This is the case of a truck power take-off. Datum: the middle of its mounting face, x along the shafts (pump at −x), y along the face, z outward.

- Transmission: face 115 x 200; M10 screws at (0, ±90), (±46.5, ±77) and (±46.5, −38); M10 studs standing 14 mm out at (±46.5, 38).
- Fixed shaft, 19.03 mm, at y 0, z 21. Its bearing stack fills 63 mm about x = 0, with cages of 41.4 mm. A 138 mm wheel turns on it at x 7 to 24.
- Output shaft at y 24.6, z 112.5, with a 127 mm gear. Its 72 mm bearing spans x −122.5 to −105.5, partly in the pump flange, which seats at x −116.3 with four M8 on a 44 radius.
- Cover: 128 mm spigot, seat at x 57.5, four M8 on a 71.5 radius.
- Two 3/4-16 J1926 ports at x ±15.5, aimed at the fixed shaft from −y, 35° above the face.

Gear forces reach 5.6 kN and pump reaction 340 N m. The case holds hot oil without pressure. 3,000 a year.

Cast iron keeps the bearing bore tight in hot oil, and sand casting suits 3,000 a year. The pattern parts at x = 0, square to the shafts, so the barrel drafts 1.5° toward both ends. A core leaves a room of 132 mm inside a barrel of 146.4, a wall of about 7 that clears the 127 mm gear.

The 72 mm seat is bored straight through, and the bearing standing out of it centres the pump flange. An O-ring recess of 77.2 mm surrounds it. The M8 holes lie outside that ring, so they're blind, or oil would leak along them. The stud holes are blind too, 16 deep, because the barrel stands over them.

The walls beside the bearing stack are milled 63 apart and up to 22 above the shaft, which clears the cages. O-ring grooves at x ±42 seal the fixed shaft. Its M6 locking screw sits outside them at x −50, clear of the oil.

The model, in FreeCAD:

```python
"""Housing."""

import FreeCAD as App
import Part
from FreeCAD import Vector
from math import acos, atan2, cos, degrees, radians, sin, tan

OFFSET = 24.6
HEIGHT = 112.5
IDLER_Z = 21
COVER_FACE = 57.5
NOSE_FACE = -116.3
X, Y, Z = Vector(1, 0, 0), Vector(0, 1, 0), Vector(0, 0, 1)
AXIS = App.Placement(Vector(0, OFFSET, HEIGHT), App.Rotation(Y, Z, X))
COVER_END = App.Placement(Vector(COVER_FACE, OFFSET, HEIGHT), App.Rotation(Y, Z, X))
NOSE_END = App.Placement(Vector(NOSE_FACE, OFFSET, HEIGHT), App.Rotation(Y, Vector(0, 0, -1), Vector(-1, 0, 0)))
DRAFT, STOCK = 1.5, 2.5  # of the castings
LEAN = tan(radians(DRAFT))
M6 = (6, 1)
M8 = (8, 1.25)
UNF_3_4 = (19.05, 1.588)
PAD_HALF = 57.5
PAD_T = 12.4
PAD_HOLE = 10.5
PAD = [(0, -100), (2.5, -99.7, 10), (PAD_HALF, -84.3, 9), (PAD_HALF, 84.3, 9), (2.5, 99.7, 10), (0, 100)]
PAD_HOLES = [(0, -90), (0, 90)] + [(x, y) for x in (-46.5, 46.5) for y in (-77, -38, 38, 77)]
STUD_HOLES, STUD_HOLE = [p for p in PAD_HOLES if p[1] == 38], (10.2, 16)  # the two under the barrel are blind, and take the alignment studs
BOLT_HOLES = [p for p in PAD_HOLES if p not in STUD_HOLES]
NECK_X, NECK_Y, NECK_WIDE, NECK_TOP = 36, 79.3, 55, 140
NECK_FLAT = (11.8, 48)  # milled at both ends, with the seat of the end bolt
NECK = [(0, -80.2), (NECK_X, -NECK_Y), (NECK_X, -31.4, 12), (NECK_WIDE, -20.5, 4), (NECK_WIDE, 47.5, 5), (NECK_X, 47.5, 9), (NECK_X, NECK_Y, 10), (0, 80.2)]
ROOF, ROOF_ANGLE, ROOF_DRAFT, ARCH_R = 73, 157.7, 3, 17.5
BARREL_R, BARREL_END, BULGE_R, BULGE_END, BULGE_ANGLE = 73.2, 105.5, 79.6, 93, 320
LUG_CIRCLE, LUG_R, RIB_END, COVER_TAP = 71.5, 9.8, 17, 20
LUG_ANGLES = (45, 135, 225, 315)
NOSE_R, NOSE_LUG_R, FLANGE_CIRCLE, NOSE_TAP = 44.5, 10, 44, 11.4  # its screw holes are blind, since they lie outside the O-ring
ROOM_R, ROOM_END, ROOM_ROOF, SPIGOT_D, SPIGOT_END, LEAD_IN = 66, -97.5, 65.5, 128, 46, 1
OPENING, CHEEKS, CHEEK_W, CHEEK_H = (60, 146), 63, 58, 43  # the cheeks are milled past the bearings' cages
IDLER_D = 19.05
IDLER_SEAL = 42
IDLER_GROOVE = (22, 2.4)
LOCK_X = -50
FACE_SEAL = (77.2, 1.6)
BOSS_ANGLE, BOSS_OUT, BOSS_TOP, PORT_X, PORT_DEPTH, PORT_SEAL = 35, 97, 45, 15.5, 26, (20.65, 2.5, 15)  # SAE J1926, size 8: mouth, depth and angle of the sealing cone
BOSS_OUTLINE = [(0, -16.5), (31.5, -15.7, 15), (31.5, 41, 6), (0, 42)]
BOSS_NORMAL = Vector(0, -cos(radians(BOSS_ANGLE)), sin(radians(BOSS_ANGLE)))
BOSS = App.Placement(Vector(0, 0, IDLER_Z) + BOSS_NORMAL * BOSS_OUT, App.Rotation(X, BOSS_NORMAL.cross(X), BOSS_NORMAL))
PORT_SPOT = (30, 0.4)
PORT_SEAT = BOSS * App.Placement(Vector(0, 0, -PORT_SPOT[1]), App.Rotation())
PORTS = [(-PORT_X, 0), (PORT_X, 0)]
BALL_D = 72


def placed(shape, placement):
    """A copy of a shape, taken from the origin to a placement."""
    shape = shape.copy()
    shape.Placement = placement * shape.Placement
    return shape


def facing(origin, normal):
    """A plane through a point, square to a normal."""
    return App.Placement(origin, App.Rotation(Z, normal))


def outline(points):
    """A face from corners (x, y, r): r rounds the corner."""
    corners = []
    for i, (x, y, *r) in enumerate(points):
        corner = Vector(x, y, 0)
        if not r:
            corners.append([corner])
            continue
        before = (Vector(*points[i - 1][:2]) - corner).normalize()
        after = (Vector(*points[(i + 1) % len(points)][:2]) - corner).normalize()
        half = before.getAngle(after) / 2
        reach = r[0] / tan(half)
        middle = corner + (before + after).normalize() * (r[0] / sin(half) - r[0])
        corners.append([corner + before * reach, middle, corner + after * reach])
    edges = []
    for corner, following in zip(corners, corners[1:] + corners[:1]):
        if len(corner) > 1:
            edges.append(Part.Arc(*corner).toShape())
        edges.append(Part.LineSegment(corner[-1], following[0]).toShape())
    return Part.Face(Part.Wire(edges))


def turned(points):
    """A body turned about Z from corners (radius, z, r)."""
    return outline(points).revolve(Vector(0, 0, 0), Y, 360).rotated(Vector(0, 0, 0), X, 90)


def on_axis(body):
    """A body made along Z, moved to the axis of the barrel."""
    return placed(body, AXIS)


def below(body, plane):
    """What a body has below a plane."""
    return body.cut(placed(Part.makeBox(600, 600, 400, Vector(-300, -300, 0)), plane)).removeSplitter()


def at_each(plane, points, tool):
    """A copy of the tool at each point of the plane."""
    return Part.makeCompound([placed(tool, plane * App.Placement(Vector(x, y, 0), App.Rotation())) for x, y in points])


def screw_circle(r):
    """The four screws of a flange."""
    return [(r * cos(radians(angle)), r * sin(radians(angle))) for angle in LUG_ANGLES]


def drilled(d, depth):
    """A blind hole from z = 0 downward, with the drill's point."""
    return turned([(0, 0), (d / 2, 0), (d / 2, -depth), (0, -depth - 0.3 * d)])


def tapped(thread, depth, spare=3):
    """A blind tapped hole: the tap drill goes so many pitches deeper."""
    d, pitch = thread
    thread_hole = Part.makeCylinder(d / 2, depth, Vector(0, 0, -depth))
    return drilled(tap_drill(thread), depth + spare * pitch).fuse(thread_hole).removeSplitter()


def tap_drill(thread):
    return round(thread[0] - thread[1] + 0.01, 1)


def port_cone(thread, seal):
    """The mouth of an SAE J1926 port: the cone that takes the O-ring, and 45 degrees on to the thread."""
    mouth, depth, angle = seal
    r = mouth / 2 - depth * tan(radians(angle))
    return turned([(0, 0), (mouth / 2, 0), (r, -depth), (thread[0] / 2, thread[0] / 2 - r - depth), (0, thread[0] / 2 - r - depth)])


def slope(distance=ROOF, angle=ROOF_ANGLE, draft=ROOF_DRAFT):
    normal = Vector(0, cos(radians(angle)), sin(radians(angle)))
    return facing(AXIS.Base + normal * distance, normal + Vector(tan(radians(draft)), 0, 0))


def polar(center, r, angle):
    return center + Vector(r * cos(radians(angle)), r * sin(radians(angle)), 0)


def arc(center, r, start, end):
    return Part.Arc(*[polar(center, r, angle) for angle in (start, (start + end) / 2, end)]).toShape()


def lug_corner(r, lug_circle, lug_r, corner_r):
    """The direction to the center of a lug's corner, from the axis and from the screw."""
    from_axis, from_screw = r + corner_r, lug_r + corner_r
    foot = acos((from_axis**2 + lug_circle**2 - from_screw**2) / (2 * from_axis * lug_circle))
    side = atan2(from_axis * sin(foot), from_axis * cos(foot) - lug_circle)
    return degrees(foot), degrees(side)


def lug(angle, station, r, lug_circle, lug_r, corner_r):
    """The edges of one screw lug, from the round outline and back to it."""
    center = Vector(0, 0, station)
    foot, side = lug_corner(r, lug_circle, lug_r, corner_r)
    return [
        arc(polar(center, r + corner_r, angle - foot), corner_r, angle - foot + 180, angle - side + 180),
        arc(polar(center, lug_circle, angle), lug_r, angle - side, angle + side),
        arc(polar(center, r + corner_r, angle + foot), corner_r, angle + side + 180, angle + foot + 180),
    ]


def lugged(station, r, lug_circle, lug_r, corner_r):
    """A round outline with four screw lugs, at a station along Z."""
    foot = lug_corner(r, lug_circle, lug_r, corner_r)[0]
    edges = []
    for angle in LUG_ANGLES:
        edges += lug(angle, station, r, lug_circle, lug_r, corner_r)
        edges.append(arc(Vector(0, 0, station), r, angle + foot, angle + 90 - foot))
    return Part.Wire(edges)


def single_lug(station, r, lug_circle, lug_r, corner_r):
    """The sector of that outline that holds the first lug."""
    center, angle = Vector(0, 0, station), LUG_ANGLES[0]
    foot = lug_corner(r, lug_circle, lug_r, corner_r)[0]
    edges = lug(angle, station, r, lug_circle, lug_r, corner_r)
    edges.append(Part.LineSegment(polar(center, r, angle + foot), center).toShape())
    edges.append(Part.LineSegment(center, polar(center, r, angle - foot)).toShape())
    return Part.Wire(edges)


def tapered(section, length, draft, station, r, lug_circle, lug_r, corner_r):
    """A body with draft, from a lugged section upward."""
    inset = length * tan(radians(draft))
    start = section(station, r, lug_circle, lug_r, corner_r)
    end = section(station + length, r - inset, lug_circle, lug_r - inset, corner_r + inset)
    return Part.makeLoft([start, end], True, True)


def nearest_edge(body, point):
    return min(body.Edges, key=lambda e: e.CenterOfMass.distanceToPoint(point))


def along(e, share):
    """The parameter at a share of an edge."""
    return e.FirstParameter + share * (e.LastParameter - e.FirstParameter)


def rounded_box(length, width, height, z, r):
    """A box centered on Z, with its upright edges rounded."""
    box = Part.makeBox(length, width, height, Vector(-length / 2, -width / 2, z))
    return box.makeFillet(r, [e for e in box.Edges if e.BoundBox.ZLength > 1])


def neck():
    body = outline(NECK).extrude(Vector(0, 0, NECK_TOP))
    body = body.cut(Part.makeBox(PAD_HALF, 200, NECK_TOP, Vector(NECK_X, -100, HEIGHT - 20))).removeSplitter()
    body = below(body, slope())
    body = body.makeFillet(15, [nearest_edge(body, Vector(NECK_X / 2, -NECK_Y, 50))])
    return body.makeFillet(10, [nearest_edge(body, Vector(NECK_X, -NECK_Y, 20))])


def pad_half():
    """Half the pad, with the arch round the idler shaft."""
    pad = outline(PAD).extrude(Vector(0, 0, PAD_T + 1))
    pad = below(pad, facing(Vector(0, 0, PAD_T), Vector(tan(radians(1)), 0, 1)))
    corners = [Vector(PAD_HALF, y, z) for y, z in ((-ARCH_R, IDLER_Z), (-ARCH_R, 4), (ARCH_R, 4), (ARCH_R, IDLER_Z))]
    top = Part.Arc(corners[-1], Vector(PAD_HALF, 0, IDLER_Z + ARCH_R), corners[0]).toShape()
    arch = Part.Face(Part.Wire(Part.makePolygon(corners).Edges + [top])).extrude(Vector(-10, 0, 0))
    pad = pad.fuse(arch).removeSplitter()
    pad = pad.makeFillet(3, [nearest_edge(pad, Vector(PAD_HALF - 5, y, PAD_T - 1)) for y in (-ARCH_R, ARCH_R)])

    def on_rim(e):
        c = e.CenterOfMass
        return e.BoundBox.ZMin > PAD_T - 1.5 and c.x > 1 and (c.x > PAD_HALF - 0.1 or abs(c.y) > 78)

    return pad.makeFillet(1.5, [e for e in pad.Edges if on_rim(e)])


def blended(a, b, radius):
    """Two bodies of one half of the housing, with a fillet where they meet."""
    body = a.fuse(b).removeSplitter()
    own_edges = Part.makeCompound(a.Edges + b.Edges)

    def where_they_meet(e):
        p = e.valueAt(along(e, 0.3))
        if p.x < 0.01 or e.valueAt(along(e, 0.5)).z < 1:
            return False
        return Part.Vertex(p).distToShape(own_edges)[0] > 0.001

    return body.makeFillet(radius, [e for e in body.Edges if where_they_meet(e)])


def housing_casting(stock):
    """The housing's outside as the pattern leaves it: parted at the middle of the pad, with stock on both ends."""
    pad, wall = pad_half(), neck()
    barrel = on_axis(tapered(lugged, COVER_FACE + stock, DRAFT, 0, BARREL_R, LUG_CIRCLE, LUG_R, 9))

    cone = turned([(0, 0), (BULGE_R, 0), (BARREL_R - BULGE_END * LEAN - 0.3, BULGE_END), (0, BULGE_END)])
    cone = on_axis(cone.rotated(Vector(0, 0, 0), Z, BULGE_ANGLE))  # the slope takes the seam away
    cone = below(cone, slope(angle=BULGE_ANGLE))
    bulge = below(blended(wall, cone, 4), slope())
    bulge = below(bulge, slope(-10, (ROOF_ANGLE + BULGE_ANGLE) / 2 - 180, 0))

    rib = tapered(single_lug, RIB_END, DRAFT, 0, BARREL_R, LUG_CIRCLE, LUG_R, 9)
    rib = rib.common(
        turned([(ROOM_R, 0), (90, 0), (90, RIB_END - 8), (80, RIB_END - 5, 8), (BARREL_R + 1.3, RIB_END - 3.5, 5), (BARREL_R - 2, RIB_END), (ROOM_R, RIB_END)])
    )
    ribs = [rib.rotated(Vector(0, 0, 0), Z, angle) for angle in (0, 90, 180, 270)]

    can = turned([(0, 0), (BARREL_R, 0), (BARREL_R - BARREL_END * LEAN, BARREL_END, 12), (0, BARREL_END)])
    nose_length = stock - NOSE_FACE - BARREL_END
    spread = nose_length * tan(radians(2))  # the nose widens toward the barrel
    nose = tapered(lugged, nose_length, 2, BARREL_END, NOSE_R + spread, FLANGE_CIRCLE, NOSE_LUG_R + spread, 6 - spread)
    can = can.fuse(nose).removeSplitter()
    shoulder = next(f for f in can.Faces if abs(f.BoundBox.ZMin - BARREL_END) < 0.1 and f.BoundBox.ZLength < 0.1)
    root = next(w for w in shoulder.Wires if not w.isSame(shoulder.OuterWire))
    can = can.makeFillet(3, root.Edges)
    can = can.multiFuse(ribs).removeSplitter()

    boss_top = BOSS * App.Placement(Vector(0, 0, stock), App.Rotation())
    boss = placed(outline(BOSS_OUTLINE).extrude(Vector(0, 0, -28)), boss_top)
    boss = below(boss, facing(boss_top.Base, BOSS_NORMAL + Vector(LEAN, 0, 0)))

    pump_half, cover_half = [blended(pad, blended(half, boss, 3), 2) for half in (bulge, blended(wall, barrel, 4))]
    pump_half = pump_half.fuse(on_axis(can)).removeSplitter().mirror(Vector(0, 0, 0), X)
    return pump_half.fuse(cover_half).removeSplitter()


def housing_room(stock):
    """What the core leaves hollow."""
    gear_room = rounded_box(*OPENING, NECK_TOP, -2 * stock, 5)
    gear_room = below(gear_room, slope(ROOM_ROOF, draft=0))

    def under_roof(e):
        middle = e.valueAt(along(e, 0.5))
        return middle.z > PAD_T and abs(e.tangentAt(along(e, 0.5)).z) < 0.99 and abs(middle.x) > OPENING[0] / 2 - 2

    gear_room = gear_room.makeFillet(3, [e for e in gear_room.Edges if under_roof(e)])
    mouth, nose = SPIGOT_D / 2 - stock, BALL_D / 2 - stock
    room = turned([(0, COVER_FACE + 2 * stock), (mouth, COVER_FACE + 2 * stock), (mouth, SPIGOT_END - 1), (ROOM_R - 0.7, SPIGOT_END - 5), (ROOM_R, 0), (ROOM_R - 2, ROOM_END, 8),
                   (nose, ROOM_END), (nose, NOSE_FACE - 2 * stock), (0, NOSE_FACE - 2 * stock)])
    return on_axis(room).fuse(gear_room).removeSplitter()


body = housing_casting(STOCK).cut(housing_room(STOCK))
body = below(body, COVER_END)
body = below(body, NOSE_END)

# boss and neck flats
body = body.cut(placed(Part.makeBox(80, 2 * BOSS_TOP, STOCK + 1, Vector(-40, -BOSS_TOP, 0)), BOSS))
for y in (NECK_Y, -NECK_Y - 30):
    body = body.cut(Part.makeBox(2 * PAD_HALF, 30, NECK_FLAT[1] - NECK_FLAT[0], Vector(-PAD_HALF, y, NECK_FLAT[0])))

# cover end
spigot = turned([(0, COVER_FACE), (SPIGOT_D / 2 + LEAD_IN, COVER_FACE), (SPIGOT_D / 2, COVER_FACE - LEAD_IN), (SPIGOT_D / 2, COVER_FACE - 20), (0, COVER_FACE - 20)])
body = body.cut(on_axis(spigot))
body = body.cut(at_each(COVER_END, screw_circle(LUG_CIRCLE), tapped(M8, COVER_TAP)))

# nose end
body = body.cut(placed(Part.makeCylinder(BALL_D / 2, 25, Vector(0, 0, -25)), NOSE_END))
body = body.cut(placed(Part.makeCylinder(FACE_SEAL[0] / 2, FACE_SEAL[1], Vector(0, 0, -FACE_SEAL[1])), NOSE_END))
body = body.cut(at_each(NOSE_END, screw_circle(FLANGE_CIRCLE), tapped(M8, NOSE_TAP, 2)))

# idler shaft
body = body.cut(Part.makeCylinder(IDLER_D / 2, 3 * PAD_HALF, Vector(-1.5 * PAD_HALF, 0, IDLER_Z), X))
for x in (IDLER_SEAL, -IDLER_SEAL):
    body = body.cut(
        Part.makeCylinder(IDLER_GROOVE[0] / 2, IDLER_GROOVE[1], Vector(x - IDLER_GROOVE[1] / 2, 0, IDLER_Z), X)
    )
body = body.cut(rounded_box(CHEEKS, CHEEK_W, CHEEK_H, 0, 10))

# pad
body = body.cut(at_each(App.Placement(), BOLT_HOLES, Part.makeCylinder(PAD_HOLE / 2, PAD_T + 3)))
stud_hole = drilled(*STUD_HOLE).rotated(Vector(0, 0, 0), X, 180)
body = body.cut(at_each(App.Placement(), STUD_HOLES, stud_hole))
body = body.cut(Part.makeCylinder(M6[0] / 2, IDLER_Z, Vector(LOCK_X, 0, 0)))

# ports
body = body.cut(at_each(PORT_SEAT, PORTS, Part.makeCylinder(PORT_SPOT[0] / 2, 1)))
body = body.cut(at_each(PORT_SEAT, PORTS, Part.makeCylinder(UNF_3_4[0] / 2, PORT_DEPTH, Vector(0, 0, -PORT_DEPTH))))
body = body.cut(at_each(PORT_SEAT, PORTS, port_cone(UNF_3_4, PORT_SEAL)))

result = body.removeSplitter()
Part.show(result)
```
